The electronics of a tracked robot should lift out of its hull as one unit, on a tray that stands on four 10 mm rubber buffers with M3 threads, 88 mm to each side and 67 mm ahead of and behind its middle. From that middle (right positive, then forward positive) it carries a circuit board on five M3 standoffs at (89, 55), (-11, 55), (89, -42), (39, -42) and (-11, -42), a 130 g motor driver on M3 screws at (-58, 59) and (-58, -9), and two 25 g radios at (-36, -20), (-36, -62), (-68, -20) and (-68, -62). The way in is 196 mm wide, and at the tray's height there is room for 77 mm ahead and 86 mm behind; higher up the way is free to 130 mm ahead, but a shelf leaves only 64.5 mm behind; the robot shakes on gravel, nobody can reach under the tray, and 25 are built a year.

Since nobody can hold a nut under the tray, its eleven mounting holes for board and modules are tapped M3. That settles the thickness: 3 mm gives six turns of thread, enough for modules of 130 g and less. The four holes over the buffers are plain, 3.4 mm, because the buffers bring their own threads.

A flat plate of 186 × 146 mm holds all the positions and passes the 196 mm opening with 5 mm on each side. Its rear edge lies 8.5 mm under the shelf, so the unit is lifted 20 mm, moved 12 mm forward and then lifted out, 3.5 mm clear of the shelf. At 3 mm it needs no folded edges, and weighs 186 × 146 × 3 mm³ × 2.68 g/cm³ = 218 g. The corners have a radius of 5 mm.

I laser-cut it from 5052 sheet, then drill and tap the threads. Tumbling takes off burrs that could cut a lead. Inside the dry hull it stays bare.

The part in CadQuery (millimetres):

```python
"""Board tray: x points to the robot's left, y to its rear and z up; the tray's middle is at (0, 45), its underside at z = 0."""

import cadquery as cq

CLEAR = {2: 2.4, 2.5: 2.9, 3: 3.4, 4: 4.5, 5: 5.5, 6: 6.6, 8: 9}
TRAY_W = 186
TRAY_L = 146
TRAY_T = 3
TRAY_Y = 45
TRAY_BUFFERS = [(x, TRAY_Y + y) for x in (-88, 88) for y in (-67, 67)]
BOARD_W = 110
BOARD_L = 120
BOARD_AT = (-39, TRAY_Y)
HULL_ROW = 42
BOARD_HOLE_X = BOARD_W / 2 - 5
BOARD_HOLES = [(x, 5 - BOARD_L / 2) for x in (-BOARD_HOLE_X, BOARD_HOLE_X)] + [(x, HULL_ROW) for x in (-BOARD_HOLE_X, 0, BOARD_HOLE_X)]
TRACK_DRIVER, TRACK_DRIVER_AT = (64, 60, 22), (58, 20)
RADIO, RADIO_AT, VIDEO_AT = (26, 34, 12), (36, 86), (68, 86)
EAR = 8  # mounting ears of the modules


def moved(points, dx, dy):
    return [(x + dx, y + dy) for x, y in points]


MODULE_SCREWS = [(x, y + end * (size[1] + EAR) / 2) for size, (x, y) in ((TRACK_DRIVER, TRACK_DRIVER_AT), (RADIO, RADIO_AT), (RADIO, VIDEO_AT)) for end in (-1, 1)]

tray = (
    cq.Workplane("XY")
    .center(0, TRAY_Y)
    .rect(TRAY_W, TRAY_L)
    .extrude(TRAY_T)
    .edges("|Z")
    .fillet(5)
    .faces(">Z")
    .workplane(origin=(0, 0, TRAY_T))
    .pushPoints(TRAY_BUFFERS)
    .hole(CLEAR[3])
    .pushPoints(moved(BOARD_HOLES, *BOARD_AT) + MODULE_SCREWS)
    .hole(3)
)

result = tray
```
